Leaf chains lift a forklift's carriage over two sheaves on a rising crosshead. You are designing the sheave.

Everything is measured from its middle plane and axis:
- Chain: BL644, 19.05 mm pitch, 30.8 mm over its pins and 18 mm deep. Its centre line must hang 65 mm from the axis on both sides.
- Bearing: a sealed roller bearing, 68 mm outside and 38 mm wide, central, pressed in.
- A fixed collar lies 25 mm away on one side. A separately turning hose pulley starts 22 mm away on the other.

Each chain pulls up to 22.5 kN, so the sheave carries 45 kN. It turns slowly, up to two turns at each lift, outdoors with an oiled chain. Eighty are needed a year.

The chain's place fixes the tread: 2 × 65 − 18 = 112 mm. That is above five pitches, 95 mm, so the links don't bend too sharply.

C45 bar turns well and resists the edges of the chain plates better than mild steel. The sheave is turned all over and blackened.

The groove is 34 mm wide, leaving 1.6 mm at each side of the pins. Flanges 3.5 mm thick and 12 mm high stand past the middle of the chain and keep it on the tread if it slackens. That makes the sheave 41 mm wide, so it covers the 38 mm bearing and still clears the pulley by 1.5 mm.

The bore is 67.95 mm for a press fit. Between it and the tread there are 22 mm of solid steel, so 45 kN doesn't squeeze the bearing out of round.

CAD program (FreeCAD, mm):

```python
"""Chain sheave."""

import FreeCAD as App
import Part
from FreeCAD import Vector

CHAIN_R = 65
CHAIN_D = 18
SHEAVE_BEARING = (40, 68, 38)
SHEAVE_W, SHEAVE_GROOVE = 41, 34  # ISO 4347: BL644 is 30.8 over its pins


def turned(*corners):
    """Revolves a half section about z. Corners are (diameter, z) or (diameter, z, chamfer)."""
    points = [Vector(c[0] / 2, 0, c[1]) for c in corners]
    section = []
    for i, corner in enumerate(corners):
        point = points[i]
        if len(corner) > 2:
            before = (points[i - 1] - point).normalize()
            after = (points[(i + 1) % len(points)] - point).normalize()
            section += [point + before * corner[2], point + after * corner[2]]
        else:
            section.append(point)
    face = Part.Face(Part.makePolygon(section + section[:1]))
    return face.revolve(Vector(0, 0, 0), Vector(0, 0, 1), 360)


seat, tread, rim = SHEAVE_BEARING[1] - 0.05, 2 * CHAIN_R - CHAIN_D, 2 * CHAIN_R + 6
half = [(tread, SHEAVE_GROOVE / 2), (rim, SHEAVE_GROOVE / 2, 1.5), (rim, SHEAVE_W / 2, 0.5), (seat, SHEAVE_W / 2, 0.8)]

result = turned(*half, *((c[0], -c[1], *c[2:]) for c in half[::-1]))
Part.show(result)
```
